We need an end cap that a hand can grip, to pull a clip-on hood off a small air drive. It closes the hood's ring, which is 22.3 mm in outer radius at the top. Heights count from the ring's top edge. Three lips inside that edge, each 37 degrees wide, reach in to 20.6 mm radius and are 0.9 mm deep. Below them the ring's bore is 21.13 mm in radius. Between them its wall is cut down by 2.9 mm, but for one post 7 degrees wide, and from that depth down ribs stand in to 20.3 mm radius. The cap should stay on the lips when the hood comes off. Under it turn and stand the following: the shaft's end, 4 mm in radius, up to 6.6 mm; a lever of 17.8 mm radius, up to 4.8; screw heads out to 16.8 mm radius, up to 5.3; and stop blocks of 19.1 mm radius, up to 1.8. Oily hands, -10 to 60 °C, no load but the pull. 10,000 a year.

The parts inside set the hollow: 7.6 mm high at the middle, 1 mm above the shaft's end, under a domed wall of 1.6 mm. That makes the cap 9.2 mm high. At 22.8 mm radius it stands slightly proud of the ring, so fingers find its edge. Between the lips, where the ring is cut down, this edge overhangs the bead by 1.7 mm. The gap under it is 2.9 mm high, so nails and the flesh of the fingertips catch there to pull. Twelve recesses, 1 mm deep, keep the cap from turning in oily hands. They don't hold against the pull, as they are open at the top and lean inward that way.

Below the rim a spigot, 2.6 mm deep with a 1 mm wall, enters the ring. Its bore, 19.5 mm in radius at the mouth, narrows upward for draft and clears the stop blocks by 0.3 at their top. A bead on it snaps under the three lips with a 0.5 mm catch. The bead is sloped below, to go in easily, and square above, so that it doesn't slip out when the hood is pulled.

Nylon is tough enough to snap and stands oil. The cap is injection-moulded and parted at its rim; two jaws form the spigot's outside, since the bead couldn't be drawn straight out.

CAD program (CadQuery, mm):

```python
"""Cap. Its rim is z = 0."""

import math
import cadquery as cq

CATCH = 0.5
LIP_UNDER = 0.9  # ledge that holds the cap, below its rim
CAP_R, CAP_TAPER, CAP_SIDE = 22.8, 6, 5.6
CAP_EDGE_R, CAP_EDGE, CAP_H, CAP_WALL = 20.3, 7.1, 9.2, 1.6
SPIGOT_R, SPIGOT_WALL, SPIGOT_H = 20.5, 1, 2.6
GRIPS, GRIP_AT, GRIP_W, GRIP_START, GRIP_DEPTH = 12, 76, 7.2, 1.5, 1


def slope(angle):
    return math.tan(math.radians(angle))


def dome_middle(edge, top):
    """Point halfway along the arc from edge to the top, where it is level."""
    r, z = edge
    radius = (r**2 + (top - z) ** 2) / (2 * (top - z))
    angle = math.asin(r / radius) / 2
    return radius * math.sin(angle), top - radius * (1 - math.cos(angle))


def cap_crown(inset, start):
    """The cap's outside from the height start upward, smaller by inset."""
    side = CAP_R - inset - CAP_SIDE * slope(CAP_TAPER + 2 * inset)
    edge = (CAP_EDGE_R - inset, CAP_EDGE)
    return (
        cq.Workplane("XZ")
        .moveTo(0, start)
        .lineTo(CAP_R - inset, start)
        .lineTo(side, CAP_SIDE)
        .lineTo(*edge)
        .threePointArc(dome_middle(edge, CAP_H), (0, CAP_H))
        .close()
        .revolve()
        .edges(cq.selectors.NearestToPointSelector((0, 0, CAP_SIDE)))
        .fillet(1.5)
    )


bore, bead = SPIGOT_R - SPIGOT_WALL, SPIGOT_R + 0.1 + CATCH
cap = cap_crown(0, 0)

# grip recesses
flare = CAP_H * slope(2)
grip = (
    cq.Workplane("YZ")
    .workplane(offset=CAP_EDGE_R - 2)
    .moveTo(-GRIP_W / 2, GRIP_START)
    .lineTo(GRIP_W / 2, GRIP_START)
    .lineTo(GRIP_W / 2 + flare, CAP_H + 1)
    .lineTo(-GRIP_W / 2 - flare, CAP_H + 1)
    .close()
    .extrude(CAP_R - CAP_EDGE_R + 3)
    .edges("|X")
    .edges("<Z")
    .fillet(1.2)
    .cut(cap_crown(GRIP_DEPTH, 0).translate((0, 0, 0.2)))
)
for i in range(GRIPS):
    cap = cap.cut(grip.rotate((0, 0, 0), (0, 0, 1), GRIP_AT + i * 360 / GRIPS))

# spigot with its snap bead, and the hollow
ledge = -LIP_UNDER - 0.05
spigot = (
    cq.Workplane("XZ")
    .moveTo(0, 0)
    .lineTo(0, -SPIGOT_H)
    .lineTo(SPIGOT_R, -SPIGOT_H)
    .lineTo(bead, ledge - 0.4)
    .lineTo(bead, ledge)
    .lineTo(SPIGOT_R, ledge)
    .lineTo(SPIGOT_R, 0)
    .close()
    .revolve()
)
corner = (bore - CAP_H * slope(1), CAP_EDGE - CAP_WALL)
hollow = (
    cq.Workplane("XZ")
    .moveTo(0, -SPIGOT_H)
    .lineTo(bore, -SPIGOT_H)
    .lineTo(*corner)
    .threePointArc(dome_middle(corner, CAP_H - CAP_WALL), (0, CAP_H - CAP_WALL))
    .close()
    .revolve()
    .edges(cq.selectors.NearestToPointSelector((0, 0, corner[1])))
    .fillet(1)
)

result = cap.union(spigot).cut(hollow)
```
